This mast carries a 56 mm toy dish above a rover's deck and spins it at 121 rpm. Measured up from its foot, it plugs into a driven socket with a hexagon recess, 5.56 mm across flats and 4.4 deep, which has small crush ribs. From 5 to 7.4 mm up it passes through a fixed 10.8 mm bore in the deck fitting, which should help to hold it upright when a child knocks the dish.

The dish leans 32 degrees from upright. Its hub is 2.45 mm thick with a 3 mm hole, and its seat is 38.6 mm up and 1 mm off the axis. A feed pin with a 3 mm hole, 4.5 deep, goes on the same fixing in front of the dish. Everything is pushed together by hand and driven by a tiny solar motor, so weight and friction count. 100,000 a year.

Drive and support come from different places. A hexagon foot, 5.5 mm across flats, takes the torque in the socket. Just above it a 10.6 mm journal runs in the deck fitting's bore with 0.2 mm of play, so the deck helps to hold the mast when the dish is knocked, and the shaft below doesn't do it alone.

Higher up, the stem narrows to 5.6 mm. At the top a pin for 3 mm holes leans 32 degrees and is 6 mm long. The dish takes 2.45 mm of it and the feed pin grips the other 3.5, so crush ribs run along most of its length.

I mould it in ABS, lying in the parting, because the slanted pin then releases without a slide of its own. The collars' faces lean by 3 degrees to let go. One slide cores the mast from the foot, 3.4 mm wide and 22 mm deep, which saves weight and leaves about 1 mm of wall at the hexagon's flats.

The model, in OpenSCAD:

```openscad
/* Mast. The origin is on the axis, at the underside of the hexagon foot. The heights in SOCKET_TOP, MAST_FLARE, MAST_STEPS and MAST_KNUCKLE_Z are from the ground, which lies MAST_Z = 58.1 mm below the foot. */

$fn = 96;
eps = 0.01;

DRAFT = 0.6;
SHOULDER_DRAFT = 3;  // on the collars of rods that are moulded lying down
// what the child presses: its core is so much under its hole, and the lands of four crush ribs so much over it
PEG_PLAY = 0.06;
RIB_GRIP = 0.1;
// a rib's height, its land, and the length that it grips over: about 20 N a peg, in or out
CRUSH_H = (PEG_PLAY + RIB_GRIP) / 2;
CRUSH_W = 0.15;
RIB_L = 1.5;
LEAD_IN = 0.3;
PEG = 3.0;
SOCKET_TOP = 62.5;
MAST_HEX = 5.5;
MAST_HEX_L = 4.4;
DISH_TILT = 32;
MAST_Z = SOCKET_TOP - MAST_HEX_L;
// the journal runs in the deck fitting's bore; above it, the mast narrows from this diameter up to this height
MAST_JOURNAL_D = 10.6;
MAST_FLARE = [9.6, 71.5];
MAST_STEPS = [[7.6, 63.4], [MAST_JOURNAL_D, 66.4], [8.6, 74], [5.6, 92.6], [7.6, 94.2], [5.6, 95]];  // diameter, and the height it reaches
MAST_KNUCKLE_Z = 69;
MAST_KNUCKLE_D = 6.6;
MAST_KNUCKLE_L = 5.4;
MAST_NECK = 2;
MAST_PIN_L = 6;
MAST_CORE_L = 22;

foot = MAST_STEPS[1][1];
mast_top = MAST_STEPS[len(MAST_STEPS) - 1];


// A hexagonal prism, given across its flats, with a chamfer around its underside.
module hexagon_foot(across, height) {
    corner = 1 / cos(30);
    cylinder(h = LEAD_IN, r1 = (across / 2 - LEAD_IN) * corner, r2 = across / 2 * corner, $fn = 6);
    translate([0, 0, LEAD_IN])
        cylinder(h = height - LEAD_IN, r = across / 2 * corner, $fn = 6);
}

// The section of a rib that stands on x = 0 and points along x; spare is height that is trimmed off afterwards.
module crush_rib(spare = 0, land = CRUSH_W) {
    polygon([
        [-2 * CRUSH_H, -land], [CRUSH_H + spare, -land / 2],
        [CRUSH_H + spare, land / 2], [-2 * CRUSH_H, land]
    ]);
}

// Crush ribs on a circle, pointing outward; their lands lie on one circle.
module rib_ring(d, count = 4) {
    intersection() {
        for (i = [0 : count - 1])
            rotate(i * 360 / count) translate([d / 2, 0]) crush_rib(CRUSH_H / 4);
        circle(d / 2 + CRUSH_H);
    }
}

// A peg for a hole, with a lead-in. Its ribs grip over so much of the hole's mouth; root is how far it starts below z = 0.
module peg(hole, length, grip = RIB_L, root = 1) {
    r = (hole - PEG_PLAY) / 2;
    over = hole / 2 + RIB_GRIP;
    end = min(length - LEAD_IN - 0.05, grip + 2 * LEAD_IN);
    intersection() {
        translate([0, 0, -root]) linear_extrude(length + root) rib_ring(2 * r);
        rotate_extrude()
            polygon([[0, -root - 1], [over, -root - 1], [over, end - 0.45], [r - CRUSH_H / 2, end], [0, end]]);
    }
    rotate_extrude()
        polygon([[0, -root], [r, -root], [r, length - LEAD_IN], [r - LEAD_IN, length], [0, length]]);
}

// The profile of a rod with collars, from [diameter, height reached]; each collar thins toward its rim.
function spindle(steps, start = 0) =
    let (lean = tan(SHOULDER_DRAFT))
    [
        [0, start],
        [steps[0][0] / 2, start + steps[0][0] / 2 * lean],
        for (i = [0 : len(steps) - 1])
            let (
                d = steps[i][0],
                top = steps[i][1],
                next_d = i + 1 < len(steps) ? steps[i + 1][0] : 0,
                drop = (d - next_d) / 2 * lean,
                edge = min(abs(d - next_d) / 6, LEAD_IN)
            )
            each d > next_d
                ? [[d / 2, top - drop - edge], [d / 2 - edge, top - drop], [next_d / 2, top]]
                : [[d / 2, top], [next_d / 2 - edge, top - drop], [next_d / 2, top - drop + edge]]
    ];

// The shoulder of the mast's slanted pin, on which the dish sits.
module mast_head() {
    translate([0, 0, mast_top[1] - MAST_Z])
        rotate([0, DISH_TILT, 0])
            translate([0, 0, MAST_NECK])
                children();
}

module arch() {
    hull() {
        translate([0, MAST_KNUCKLE_Z]) circle(d = MAST_KNUCKLE_D);
        translate([-MAST_KNUCKLE_D / 2, foot - 0.7])
            square([MAST_KNUCKLE_D, MAST_KNUCKLE_Z - foot + 0.7]);
    }
}

module knuckle() {
    height = 2 * MAST_KNUCKLE_D;
    intersection() {
        rotate([90, 0, 90])
            linear_extrude(2 * MAST_JOURNAL_D, center = true) arch();
        translate([0, 0, foot - 0.6])
            cylinder(h = height, r1 = MAST_KNUCKLE_L, r2 = MAST_KNUCKLE_L - height * tan(1));
    }
}

module mast() {
    difference() {
        union() {
            hexagon_foot(MAST_HEX, MAST_HEX_L + 0.5);
            translate([0, 0, -MAST_Z]) {
                rotate_extrude() polygon(spindle(MAST_STEPS, SOCKET_TOP));
                translate([0, 0, foot - 0.5])
                    cylinder(h = MAST_FLARE[1] - foot + 0.5, r1 = MAST_FLARE[0] / 2, r2 = MAST_STEPS[2][0] / 2 - 0.1);
                knuckle();
            }
            mast_head() {
                translate([0, 0, -MAST_NECK - 1.5])
                    cylinder(h = MAST_NECK + 1.5, d = mast_top[0] - 0.3);
                peg(PEG, MAST_PIN_L, grip = MAST_PIN_L - RIB_L);
            }
        }
        // cored from the foot
        translate([0, 0, -eps])
            cylinder(
                h = MAST_CORE_L + eps,
                r1 = (PEG + 0.4) / 2 + eps * tan(DRAFT),
                r2 = (PEG + 0.4) / 2 - MAST_CORE_L * tan(DRAFT)
            );
    }
}

mast();
```
